A dispensing nozzle for sterile media is a 316 stainless tube, 10 mm outside. It needs a thicker place where its holder can grip it and where the supply tube can stop.
- Datum: the nozzle's shoulder, where a hose barb with a 7.6 mm neck begins.
- Holder: two vee jaws that centre a round 15 mm across. They reach from 4.5 mm above the shoulder to 12 mm below it.
- Supply tube: silicone, about 12 mm outside once stretched over the barb. It is pushed down to the shoulder and needs a full stop there.
- The part stays on the nozzle for good. Both are autoclaved together at 121 °C, so no open crevice may remain between them.
- Quantity: 3,000 a year.

The nozzle's own shoulder is only 10 mm across, too narrow to stop a tube of 12 mm over its whole end. A sleeve set level with it widens the stop, and the same sleeve gives the jaws their 15 mm.

I turn it from 316 bar, the nozzle's own steel. The two can then be welded and passivated together, and both stand the autoclave. The bore is reamed to 10.1 mm, so the sleeve slips over the tube with 0.05 mm a side. A weld round each end closes that gap.

It is 18 mm long. The upper 12 mm lies in the jaws, and the lower 6 mm stands out below them, which keeps the lower weld clear of the grip.

The wall is 2.45 mm, so the welds on the end faces stay well inside the gripped diameter. Chamfers of 0.5 mm take the sharp edge off both ends.

CAD program (CadQuery, mm):

```python
"""Collar."""

import cadquery as cq

NOZZLE_D = 10
COLLAR_D, COLLAR_L, COLLAR_BORE = 15, 18, NOZZLE_D + 0.1

result = (
    cq.Workplane("XY")
    .circle(COLLAR_D / 2)
    .extrude(-COLLAR_L)
    .faces("<Z or >Z")
    .edges()
    .chamfer(0.5)
    .cut(cq.Workplane("XY").circle(COLLAR_BORE / 2).extrude(-COLLAR_L))
)
```
